A robot's forearm, 80 mm wide and 30 mm thick, is built from three lengths, and this is the one between the elbow end and the wrist end. Measured along the arm from the elbow axis, the neighbours stop at x = 60 and x = 110, and each reaches 15 mm further in with a full-width tongue, 14 mm thick at mid-thickness, whose underside may stand 0.2 mm proud; seven 3.2 mm holes cross each tongue at x = 66.7 and 103.3, y = 0, ±13, ±21 and ±29, for M3 screws. The joints must stay tight under 27 N·m of bending in the plane of the arm's width, two thin leads run along the back near y = 18, and 100 pieces a year are required.

Both ends are grooves, so the cheeks are what could fail. Printed flat, they would be held on by the bond between layers. This piece prints on its edge in PLA, and every layer runs along the arm and round both grooves.

The grooves are 14.4 mm wide. That leaves 0.2 mm to push in a tongue that stands 0.2 mm proud, and the screws then close the 7.8 mm cheeks over it. The holes lie at x = 67 and 103, 0.3 mm from those in the tongues, which is 0.1 mm more than the screws' play. Tightening therefore pulls the seams shut.

If the screws alone took 27 N·m, the outermost would carry 27,000 × 29 / 2902 = 270 N.

Heads and washers sink 3.5 mm into the back. Nuts slide into slots from the seam and are trapped once the neighbour is in place. Short cells between the grooves save some weight, and a tunnel takes a cable tie.

CAD program (FreeCAD, mm):

```python
"""Forearm middle."""

import math
import FreeCAD as App
import Part
from FreeCAD import Vector

EDGE = 2  # chamfer on outer edges
FIT = 0.2  # play of the tongues' ends and the nuts
WASHER_D = 6  # small washer, ISO 7092
WASHER_PLAY = 0.5
NUT_AF = 5.5
NUT_H = 2.4
SEAMS = (60, 110)
ROWS = (0, 13, 21, 29)
LINK_W, LINK_T = 80, 30
TONGUE_L, TONGUE_T, SPLICE_ROW, GROOVE_LEAD_IN = 15, 14, 7, 0.3
SPLICE_SINK, NUT_WALL = 3.5, 2  # heads and washers in one cheek, nuts trapped in the other
SPLICE_HOLE_D = 3.2  # ISO 273 fine
TONGUE_PLAY = 0.4  # the tongue's underside, printed on supports, takes half of it; the screws close the cheeks over the rest
DRAW_BORE = 0.3  # the tongue's holes lie this much nearer the seam, 0.1 more than the screws' play, which draws the seam shut
CELL_W, CELL_H, CELL_PITCH, CELL_CORNER, CELL_WALL = 22, 20, 25, 3, 4  # three cells between ribs lighten each link
TIE_X = 85
TIE_Y = 18  # the leads' line on the links' hidden faces
TIE_POST = 14  # solid through the cells under each tie
TIE_LOOP = 10
TIE_W = 2.5
TIE_T = 1
TIE_LIFT = 1


def prism(points, direction):
    return Part.Face(Part.makePolygon(points + points[:1])).extrude(direction)


def drill(places, d, depth):
    return [Part.makeCylinder(d / 2, depth, p) for p in places]


def tie_tunnel(x, y):
    """Tunnel for a cable tie under a face; the leads run along y."""
    width = TIE_W + 1
    base = Vector(x - width / 2, y, -TIE_LIFT)
    outer = Part.makeCylinder(TIE_LOOP / 2 + TIE_T + 0.6, width, base, Vector(1, 0, 0))
    inner = Part.makeCylinder(TIE_LOOP / 2, width, base, Vector(1, 0, 0))
    return outer.cut(inner)


def splice_row(end, shift=0, z=0):
    """Places along the seam; shift moves them towards it."""
    x = (SEAMS[0] + SPLICE_ROW - shift, SEAMS[1] - SPLICE_ROW + shift)[end]
    return [Vector(x, y, z) for y in sorted({s * y for y in ROWS for s in (-1, 1)})]


def nut_slot(place, end):
    toward = (-1, 1)[end]
    half = (NUT_AF + FIT) / 2
    corner = half / math.cos(math.radians(30))
    outline = [(-corner, 0), (-corner / 2, -half), (SPLICE_ROW, -half), (SPLICE_ROW, half), (-corner / 2, half)]
    return prism([place + Vector(toward * x, y, 0) for x, y in outline], Vector(0, 0, NUT_H + FIT))


def link_bar(start, end):
    bar = Part.makeBox(end - start, LINK_W, LINK_T, Vector(start, -LINK_W / 2, 0))
    long_edges = [e for e in bar.Edges if abs(e.Vertexes[0].X - e.Vertexes[-1].X) > 1]
    return bar.makeChamfer(EDGE, long_edges)


def link_cells(start, end):
    """The cells between two places along the link."""
    w, h, c = CELL_W / 2, CELL_H / 2, CELL_CORNER
    outline = [(-w + c, -h), (w - c, -h), (w, -h + c), (w, h - c), (w - c, h), (-w + c, h), (-w, h - c), (-w, -h + c)]
    post = Part.makeBox(TIE_POST, TIE_POST, LINK_T, Vector(TIE_X - TIE_POST / 2, TIE_Y - TIE_POST / 2, 0))
    cells = []
    for middle_y in (-CELL_PITCH, 0, CELL_PITCH):
        points = [Vector(start, middle_y + y, LINK_T / 2 + z) for y, z in outline]
        cells.append(prism(points, Vector(end - start, 0, 0)).cut(post))
    return cells


middle = link_bar(*SEAMS)
groove_l, groove_t = TONGUE_L + FIT, TONGUE_T + TONGUE_PLAY
for x in SEAMS:
    middle = middle.cut(Part.makeBox(2 * groove_l, LINK_W, groove_t, Vector(x - groove_l, -LINK_W / 2, (LINK_T - groove_t) / 2)))
lips = [
    e for e in middle.Edges
    if e.BoundBox.YLength > LINK_W / 2
    and min(abs(e.CenterOfMass.x - x) for x in SEAMS) < 0.001
    and 2 * EDGE < e.CenterOfMass.z < LINK_T - 2 * EDGE
]
middle = middle.makeChamfer(GROOVE_LEAD_IN, lips)

for end in (0, 1):
    middle = middle.cut(drill(splice_row(end), SPLICE_HOLE_D, LINK_T))
    middle = middle.cut(drill(splice_row(end, DRAW_BORE / 2), WASHER_D + WASHER_PLAY, SPLICE_SINK))
    # nut slots, open to the seam
    nuts = splice_row(end, DRAW_BORE / 2, (LINK_T + TONGUE_T) / 2 + NUT_WALL)
    middle = middle.cut([nut_slot(p, end) for p in nuts])

middle = middle.cut(tie_tunnel(TIE_X, TIE_Y))
for cell in link_cells(SEAMS[0] + TONGUE_L + CELL_WALL, SEAMS[1] - TONGUE_L - CELL_WALL):
    middle = middle.cut(cell)

result = middle
Part.show(result)
```
